- Top shell of a small camera drone; it covers the electronics and gives the drone its look. 100,000 a year.
- Datum: x = 0 on the centreline, nose toward -y, floor at z = 0.
- The frame below offers four wells, open to a driver from below, with 1.9 mm holes for 1.7 x 6 mm tapping screws, whose heads bear 2 mm below the top, and 0.8 mm deep recesses for 3.8 mm bosses: (±13, -37.7), top at z = 47.7, and (±10, 41), top at z = 42.
- The frame's nose band ends at z = 46.3, falling ahead of y = -48 to about 44.7 at its tip, and the hull behind it at z = 24.3; the step is at y = -17.4.
- Power button at (0, -8.5): 9.6 mm across, top at z = 55.4, with a 12 mm flange at z = 51.4 that must not escape.
- Battery mouth at the tail: 28.6 mm wide, up to z = 34. Above it an 11 mm wide latch, rooted at y = 37, may lift 5.5 degrees and no more.
- Front rotors: 118 mm discs centred at (±87.6, -76.8).
- Front arms: between z = 34 and 46. Folded, they lie back along the flanks; their inner sides pass (±22.4, -17.4) and lean 10.5 degrees outward from straight back.
- Rear arms: hinged at (±22, 36), under shelves of the frame that reach x = ±27.2 and, with their bearings, z = 25.8. The shell covers them.
- Warm air must get out. Dry weather.

The buyer sees this piece first, and it has to carry screws, so I mould it in ABS from a polished tool. The wall is 1.2 mm and the sides lean 1.5 degrees, so that the gloss skin leaves the mould unscuffed.

Four 3.8 mm bosses hang from the roof into the frame's recesses. They take the screws from below, so no head shows and the recesses locate the shell. But at the root each boss is about 1.4 mm thick, far over the usual 60% of the skin, and with plain roots the gloss top would be likely to show four sink marks. So a groove 1 mm wide rings each root on the inside, and groove and pilot hole run into the skin: 0.6 mm at the front, where the skin is about 1.5 mm thick, and 0.4 mm at the rear. This brings the thickest spot from about 1.9 to 1.5 mm at the front and from about 1.8 to 1.6 mm at the rear. That is still more than the wall, so faint marks may remain; if the first shots still show marks, the top gets a fine matt texture. The grooves leave about 0.8 mm of skin or more, but only about 0.6 mm where the rear ones cross the valleys beside the hood. The lower edge steps down behind the nose band to follow the seam.

The button runs in a 10 mm hole through a hanging boss. The boss ends at z = 51.8, 0.4 mm above the flange, so the button can move but not come out. The notch over the battery mouth ends at about z = 36.5, where it stops the latch before it is bent too far.

Five slots in the scoop and two slanted gills in each flank let air out. The gills face sideways, so each side of the mould needs a slide. At the nearest point, the nose stays about 8 mm from the rotor discs in plan. A fairing on each flank covers the rear hinge, and the folded front arms pass the flanks about 0.2 mm off at the step, so the flanks must not grow there.

CAD program (build123d, mm):

```python
"""Canopy."""

import functools
import math
from build123d import *

WALL = 1.2
DRAFT = 1.0
RIB_DRAFT = 0.6
BOSS = 3.8
PILOT = 1.35
SPIGOT = 0.8
FRONT_HINGE = (23.5, -36, 34)  # z: the arm's underside
NECK_TOP = 11.4
CAP_T = 2.2
WAIST_SEAM = 24.3
DECK = 34
NOSE_SEAM = 46.3
SKIRT_Y, TAIL = -17.4, 47.5
SEAM = [(-100, 42.3), (-48, NOSE_SEAM), (SKIRT_Y - 0.2, NOSE_SEAM), (SKIRT_Y + 0.3, WAIST_SEAM), (80, WAIST_SEAM)]  # the canopy's lower edge: y, z
SIDE_DRAFT = 1.5
NOSE = [(0, -70), (7, -69.3), (14, -66.4), (20, -60.9), (24.6, -53.5), (27.6, -45), (28.6, -36), (27.3, -28), (24.4, -22), (21.9, -17.8)]
FLANK_X, FLANK_Y, FLANK_LEAN, WAIST_X = 21.3, 4.5, 0.5, 19.9  # the slanting crease behind the gills
HIPS = [(WAIST_X, 20), (21.6, 40), (18, TAIL)]
ROOF = [(-73, 45.9, 5.8, 45.7, 7.5, 45.2, 13, 45.5, 23, 45, 32, 40),
        (-65.5, 49, 8.1, 48.7, 9.7, 47.3, 15, 48.8, 24, 47.7, 32, 42),
        (-57, 52.4, 11.2, 51.7, 12.8, 50.3, 18.5, 52.3, 25, 50.4, 32, 43.5),
        (-48, 55.2, 14, 53.8, 15.6, 52.5, 20.7, 54.4, 26, 52, 32, 44),
        (-38, 56.7, 16, 55.1, 17.4, 54.3, 21.5, 56.2, 26.3, 53.6, 32, 44),
        (-25, 56.9, 16.3, 55.8, 17.7, 55.5, 21, 57, 25.3, 54.4, 31, 44),
        (-12, 55.5, 15.3, 54.7, 16.6, 54.4, 18.8, 54.3, 21.3, 51, 24.5, 41),
        (3, 53.3, 13.8, 52.4, 15, 52, 17, 51.1, 19.3, 47.5, 22, 39),
        (17, 51.7, 12, 51, 13.2, 50.8, 16.2, 50.4, 19.1, 47, 21.5, 39),
        (29, 51.2, 9.3, 50.7, 10.5, 51.1, 15, 52.9, 19.4, 49, 22.2, 40),
        (39, 51, 7.2, 50.5, 8.5, 50.9, 14, 54, 19.7, 49.7, 23, 41),
        (44, 50, 7, 49.5, 8.3, 49.8, 13.8, 52.2, 19.6, 48, 23, 40),
        (51, 45.5, 7, 45.1, 8.3, 45.1, 13.8, 45.8, 19.6, 42, 23, 36)]
SCOOP = [(-52, 7.4, 57.6), (-43, 7.8, 58.4), (-34, 8.3, 58.6), (-25, 8.8, 57.7), (-16, 9.2, 54.4)]  # y, half width, z of its edges
SCOOP_FACE = ((-49.6, 54.2), (-44.2, 59.4))
GILLS, GILL_PITCH, GILL_WIDE, GILL_Y = 5, 3.1, 1.7, (-48.2, -45.2)
SIDE_GILLS = [[(-8.9, 36.5), (-7.4, 36.5), (-2.9, 26.2), (-4.4, 26.2)], [(-14.6, 35.5), (-13.1, 35.5), (-10.6, 29.5), (-12.1, 29.5)]]
BROW = [(0, -67), (8, -66.2), (12.5, -63.6), (17, -59.4), (21.3, -54.6), (25.3, -49.8), (30, -46.5)]  # foot of the hood's step and of the eyes
LEDGE_Z, LEDGE_RISE = 45.9, 0.27  # the rim at the tip of the nose, and its slope
FAIRING = [(19.5, 11), (23.5, 21), (27.3, 30.5), (28.6, 36), (26.8, 40.8), (21, 43.4)]  # over the rear hinge
FAIRING_TOP = [(18.9, 13), (19.2, 21), (19.8, 29), (20.2, 35), (19.8, 39), (18.7, 41.5)]
FAIRING_Z = (28.3, 34.5)
BUTTON_Y = -8.5
BUTTON_D = 9.6
BUTTON_SEAT = 51.8
BUTTON_LEAD_IN = 0.5
CAP_Z = FRONT_HINGE[2] + NECK_TOP + 0.1
CANOPY_SCREWS = [(13, -37.7, CAP_Z + CAP_T), (10, 41, 42)]  # x, y, top of the frame's well; the front wells end level with the caps over the front arms' hinges
RELIEF_D, RELIEF_DEEP = 6.2, (0.6, 0.4)  # against sink marks: a groove round each screw boss's root, and how far it and the pilot hole run into the skin, front and rear
PORTAL_Y = (34.5, 36.7)
PACK_HALF = 14
PACK_PLAY = 0.3
LATCH_HALF = 5.5
LATCH_T = 1.5
LATCH_ROOT = PORTAL_Y[1] + 0.3
LATCH_LIFT = 5.5
TUNNEL = PACK_HALF + PACK_PLAY
SUB = Mode.SUBTRACT


def tan(degrees):
    return math.tan(math.radians(degrees))


def both(half):
    """A whole outline, anticlockwise, from its left half."""
    return [(-x, y) for x, y in reversed(half) if x] + list(half)


def inset(points, by):
    """An anticlockwise outline moved inward."""
    out = []
    for before, here, after in zip(points[-1:] + points[:-1], points, points[1:] + points[:1]):
        a, b = (Vector(here) - Vector(before)).normalized(), (Vector(after) - Vector(here)).normalized()
        reach = by / (1 + a.dot(b))
        out.append((here[0] - (a.Y + b.Y) * reach, here[1] + (a.X + b.X) * reach))
    return out


def ring(points, z, curve=(0, 0)):
    """A closed outline at height z; the points of the range curve lie on one spline."""
    spots = [Vector(x, y, z(y) if callable(z) else z) for x, y in points]
    first, last = curve
    rest = spots[last:] + spots[:first + 1]
    edges = [Edge.make_spline(spots[first:last + 1])] if last else []
    return Wire(edges + [Edge.make_line(a, b) for a, b in zip(rest, rest[1:])])


def peg(x, y, z0, z1, d, draft=RIB_DRAFT):
    """A round boss or hole, d across at z0, that narrows toward z1."""
    high, foot = abs(z1 - z0), Plane((x, y, z0), z_dir=(0, 0, z1 - z0))
    return Solid.make_cone(d / 2, d / 2 - high * tan(draft), high, foot) if draft else Solid.make_cylinder(d / 2, high, foot)


def rib(corners, z0, z1, draft=RIB_DRAFT):
    """A rib or pocket with that outline at z0, which narrows toward z1."""
    return Solid.make_loft([ring(corners, z0), ring(inset(corners, abs(z1 - z0) * tan(draft)), z1)], ruled=True)


def bar(x0, x1, y0, y1, z0, z1, draft=RIB_DRAFT):
    (x0, x1), (y0, y1) = sorted((x0, x1)), sorted((y0, y1))
    return rib([(x0, y0), (x1, y0), (x1, y1), (x0, y1)], z0, z1, draft)


def along_x(profile, x0, x1):
    """A side view (y, z) drawn from x0 to x1."""
    return Solid.extrude(Face(Wire.make_polygon([(x0, y, z) for y, z in profile])), (x1 - x0, 0, 0))


def pair(*solids):
    """Features of the left side, with their mirror images."""
    return [*solids, *(s.mirror(Plane.YZ) for s in solids)]


def even(rows, count):
    """Rows at even steps of their first column, on curves that never overshoot the given ones."""
    rates = [[(v - u) / (b[0] - a[0]) for u, v in zip(a, b)] for a, b in zip(rows, rows[1:])]
    slopes = [rates[0], *([2 * p * q / (p + q) if p * q > 0 else 0 for p, q in zip(a, b)] for a, b in zip(rates, rates[1:])), rates[-1]]
    out = []
    for i in range(count):
        s = rows[0][0] + (rows[-1][0] - rows[0][0]) * i / (count - 1)
        k = max(j for j in range(len(rows) - 1) if rows[j][0] <= s)
        h = rows[k + 1][0] - rows[k][0]
        t = (s - rows[k][0]) / h
        out.append([(1 + 2 * t) * (1 - t) ** 2 * a + t * (1 - t) ** 2 * h * p + t * t * (3 - 2 * t) * b + t * t * (t - 1) * h * q
                    for a, b, p, q in zip(rows[k], rows[k + 1], slopes[k], slopes[k + 1])])
    return out


def under_seam(lift=0.0):
    return along_x([(y, z + lift) for y, z in SEAM] + [(SEAM[-1][0], -20), (SEAM[0][0], -20)], -60, 60)


def canopy_sides(wall):
    rings = []
    for z in (WAIST_SEAM - 3, 61):
        y = FLANK_Y - (z - WAIST_SEAM) * FLANK_LEAN
        outline = both(NOSE + [(FLANK_X, y), (WAIST_X, y + 2)] + HIPS)
        rings.append(ring(inset(outline, wall + (z - NOSE_SEAM) * tan(SIDE_DRAFT)), z, (5, 5 + 2 * len(NOSE) - 2)))
    return Solid.make_loft(rings, ruled=True)


def canopy_roof(wall):
    rows, sections = even(ROOF, 32), []
    for k, (y, crown, *spots) in enumerate(rows):
        a, b = rows[max(k - 1, 0)], rows[min(k + 1, len(rows) - 1)]
        drop = wall * math.hypot(1, (b[7] - a[7]) / (b[0] - a[0]))
        hood, valley, crest, shoulder, skirt = zip(spots[::2], spots[1::2])
        half = [(hood[0] - 0.6 * wall, hood[1] - drop - 0.3 * max(hood[1] - valley[1], 0) * wall), (valley[0], valley[1] - 1.1 * drop),
                (crest[0], crest[1] - 1.1 * drop), (shoulder[0] - 0.65 * wall, shoulder[1] - 0.9 * drop), (skirt[0] - wall, skirt[1] - 0.6 * drop), (skirt[0] + 8, 15)]
        left, right = ([Vector(s * x, y, z) for x, z in half] for s in (1, -1))
        edges = [Edge.make_spline([right[0], Vector(0, y, crown - drop), left[0]]), Edge.make_line(left[-1], right[-1])]
        for p in (left, right):
            edges += [Edge.make_line(p[0], p[1]), Edge.make_spline(p[1:5], parameters=[0, 1, 2.1, 3.7]), Edge.make_line(p[4], p[5])]
        sections.append(Wire(edges))
    return Solid.make_loft(sections)


def canopy_scoop(wall):
    sections = []
    for y, half, z in SCOOP:
        half, z = half - 0.8 * wall, z - 1.1 * wall
        spots = [(half, y, z), (half + (z - 49) * tan(25), y, 49), (-half - (z - 49) * tan(25), y, 49), (-half, y, z)]
        sections.append(Wire([Edge.make_three_point_arc(spots[3], (0, y, z + 0.7), spots[0]), *(Edge.make_line(a, b) for a, b in zip(spots, spots[1:]))]))
    (y0, z0), (y1, z1) = ((y + 1.5 * wall, z) for y, z in SCOOP_FACE)
    return Solid.make_loft(sections).cut(along_x([(2 * y0 - y1, 2 * z0 - z1), (2 * y1 - y0, 2 * z1 - z0), (-60, 70)], -20, 20))


def canopy_brow(wall):
    """What is taken away above the rim: it leaves the hood's step and the two eyes."""
    rings = []
    for up in (0, 11):
        line = inset(both(BROW), wall + 0.3 * up)[1:-1]
        outline = [(-33, -46 + wall + 0.3 * up), *line, (33, -46 + wall + 0.3 * up), (33, -75), (-33, -75)]
        rings.append(ring(outline, lambda y: LEDGE_Z + LEDGE_RISE * (y - NOSE[0][1]) + up - 1.3 * wall, (0, len(line) + 1)))
    return Solid.make_loft(rings, ruled=True)


def fairing_outline(points, by):
    return inset([(14, points[0][1]), *points, (14, points[-1][1])], by)


def canopy_fairing(wall):
    levels = [(FAIRING, WAIST_SEAM - 3, -0.1), (FAIRING, FAIRING_Z[0] - 0.4 * wall, 0.1), (FAIRING_TOP, FAIRING_Z[1] - 0.8 * wall, 0)]
    return Solid.make_loft([ring(fairing_outline(p, by + wall), z, (1, len(p))) for p, z, by in levels], ruled=True)


@functools.cache
def canopy_body(wall=0.0):
    """The canopy's outer body; with a wall, the room inside it."""
    with BuildPart() as body:
        add(canopy_sides(wall))
        add(canopy_roof(wall), mode=Mode.INTERSECT)
        add(canopy_brow(wall), mode=SUB)
        add([canopy_scoop(wall), *pair(canopy_fairing(wall))])
    return body.part.solid()


def canopy_room():
    """The room inside, raised into the skin round the roots of the screw bosses."""
    inner = canopy_body(WALL)
    raised = [peg(x, y, top, 62, RELIEF_D) & inner.moved(Pos(0, 0, deep)) for (x, y, top), deep in zip(CANOPY_SCREWS, RELIEF_DEEP)]
    with BuildPart() as room:
        add([inner, *pair(*raised)])
    return room.part.solid()


def side_gills():
    return [along_x(slit, WAIST_X - 2, 60) for slit in SIDE_GILLS]


def tail_notches():
    stop = DECK + LATCH_T + (TAIL + 0.3 - LATCH_ROOT) * tan(LATCH_LIFT)
    return [bar(-TUNNEL - 0.2, TUNNEL + 0.2, TAIL - 4, TAIL + 4, WAIST_SEAM - 4, DECK), bar(-LATCH_HALF - 0.4, LATCH_HALF + 0.4, TAIL - 4, TAIL + 4, DECK - 1, stop)]


@functools.cache
def make_canopy():
    bosses = [peg(x, y, top - SPIGOT, 62, BOSS, -RIB_DRAFT).cut(peg(x, y, top - SPIGOT, 62, PILOT + 0.05)) for x, y, top in CANOPY_SCREWS]
    inside = [*pair(*bosses), peg(0, BUTTON_Y, BUTTON_SEAT, 62, BUTTON_D + 2.6, -DRAFT)]
    with BuildPart() as canopy:
        add(canopy_body())
        add(under_seam().cut(*inside), mode=SUB)
        add(canopy_room().cut(*inside), mode=SUB)
        with BuildSketch(Plane.XY.offset(51)):
            with Locations((0, sum(GILL_Y) / 2)), GridLocations(GILL_PITCH, 0, GILLS, 1):
                RectangleRounded(GILL_WIDE, GILL_Y[1] - GILL_Y[0], 0.5)
        extrude(amount=10, mode=SUB)
        add([peg(0, BUTTON_Y, BUTTON_SEAT - 1, 60, BUTTON_D + 0.4, -RIB_DRAFT), peg(0, BUTTON_Y, BUTTON_SEAT - 0.1, BUTTON_SEAT + BUTTON_LEAD_IN + 0.2, BUTTON_D + 0.6 + 2 * BUTTON_LEAD_IN, 45),
             *pair(*side_gills()), *tail_notches()], mode=SUB)
    return canopy.part


result = make_canopy()
```
